A motor stator is a ring of twelve equal teeth, each a stack 84 mm long. You are designing one layer of a tooth. A motor takes 2,004 of them, so 24 million a year: 167 in each tooth, whose last 0.5 mm is an end layer, a part of its own.

Radii are from the motor axis. A housing shrinks onto the ring at 84 mm, and the rotor spins inside at 47.8 mm. Neighbouring teeth stand 30 degrees away and must lock to this one without welding. Each tooth gets 32 turns of 2.06 mm wire over 0.25 mm film before the ring is closed, and carries 1.5 mWb of alternating flux. Plastic pegs on its centre line need holes: 1.75 mm pegs at 56 and 69 mm, and a 2.75 mm peg at 78.5 mm. A 4 mm dowel stands 1.3 mm inward from the housing on the same line, and the finished stack slides over it endwise. The layers must hold together while the tooth is handled and wound.

At this number the layer comes from a progressive die, in 0.5 mm M400-50A. The die also stacks it: two half-sheared dimples, 2.5 mm across and 0.3 mm high, press into the layer before with 0.02 mm of grip. The end layer comes first in each stack and is pierced there instead, so it takes the next layer's dimples but doesn't lock to the stack before.

The tooth is 14 mm wide. That gives 1.5 mWb / (14 x 84 mm²) = 1.3 T. The 2 mm peg holes leave 12 mm, so beside them it is 1.5 mWb / (12 x 84 mm²) = 1.5 T, still below saturation. Its straight flanks run from 51 to 73 mm and leave the winding room open, since the wire goes on before the neighbours arrive. The shoe then widens to 22.8 mm at the bore, which stands at 48.5 mm.

One side has a dovetail 1.5 mm high, the other its groove, with 0.03 mm of interference, so twelve identical teeth close into a ring. Corners at the slot floor have a 0.5 mm radius to suit the folded film. A 4.2 mm groove in the back takes the dowel.

The model, in build123d:

```python
"""Tooth lamination."""

import math
from build123d import *

STATOR_D = 168
TEETH = 12
LAMINATION = 0.5
STATOR_BORE, TOOTH_W, SHOE_BACK, SHOE_TIP, SLOT_FLOOR = 97, 14, 51, (49, 11.4), 73
TONGUE_R, TONGUE_W, TONGUE_H, TONGUE_FLARE, TONGUE_FIT = 79.8, 3, 1.5, 15, 0.03  # dovetails lock the teeth into one ring
PEG_R = 78.5
PEG_HOLE = 3
CAP_PEGS = (56, 69)
CAP_PEG_HOLE = 2
BACK_GROOVE_W, BACK_GROOVE_DEPTH = 4.2, 1.5
DIMPLE_D, DIMPLE_H, DIMPLE_FIT, TOOTH_DIMPLES = 2.5, 0.3, 0.02, [(62.5, 0), (74, 0)]  # the die presses each layer's dimples into the layer before
LINER_T = 0.25


def polar(radius, angle):
    return radius * math.cos(math.radians(angle)), radius * math.sin(math.radians(angle))


def lean(height, angle):
    return height * math.tan(math.radians(angle))


def spots(places, diameter, z):
    """Circles at height z."""
    with BuildSketch(Plane.XY.offset(z)) as sketch:
        with Locations(*places):
            Circle(diameter / 2)
    return sketch.sketch


def tooth_sheet():
    """One layer of a tooth, which points along -x; a dovetail on one flank, its groove on the other."""
    half = 180 / TEETH
    with BuildPart() as lamination:
        with BuildSketch() as sketch:
            with BuildLine():
                upper = [(math.sqrt((STATOR_BORE / 2) ** 2 - SHOE_TIP[1] ** 2), SHOE_TIP[1]), SHOE_TIP, (SHOE_BACK, TOOTH_W / 2), (SLOT_FLOOR, TOOTH_W / 2), (SLOT_FLOOR, lean(SLOT_FLOOR, half))]
                for side in (1, -1):
                    root = (TONGUE_W + (TONGUE_FIT if side > 0 else 0)) / 2
                    tip = root + lean(TONGUE_H, TONGUE_FLARE)
                    tongue = [Vector(TONGUE_R + along, across).rotate(Axis.Z, side * half) for along, across in ((-root, 0), (-tip, TONGUE_H), (tip, TONGUE_H), (root, 0))]
                    Polyline(*[(x, side * y) for x, y in upper], *tongue, polar(STATOR_D / 2, side * half))
                ThreePointArc(polar(STATOR_D / 2, half), (STATOR_D / 2, 0), polar(STATOR_D / 2, -half))
                ThreePointArc(upper[0], (STATOR_BORE / 2, 0), (upper[0][0], -upper[0][1]))
            make_face()
            fillet(sketch.vertices().filter_by(lambda v: abs(v.X - SLOT_FLOOR) + abs(abs(v.Y) - TOOTH_W / 2) < 0.1), 2 * LINER_T)
            with Locations((STATOR_D / 2, 0)):
                Rectangle(2 * BACK_GROOVE_DEPTH, BACK_GROOVE_W, mode=Mode.SUBTRACT)
            with Locations((PEG_R, 0)):
                Circle(PEG_HOLE / 2, mode=Mode.SUBTRACT)
            with Locations(*[(x, 0) for x in CAP_PEGS]):
                Circle(CAP_PEG_HOLE / 2, mode=Mode.SUBTRACT)
        extrude(amount=LAMINATION)
    return lamination.part


sheet = tooth_sheet()
places = TOOTH_DIMPLES

with BuildPart() as layer:
    add(sheet)
    extrude(spots(places, DIMPLE_D + DIMPLE_FIT, LAMINATION), amount=DIMPLE_H)
    extrude(spots(places, DIMPLE_D, 0), amount=DIMPLE_H, mode=Mode.SUBTRACT)

result = layer.part
```
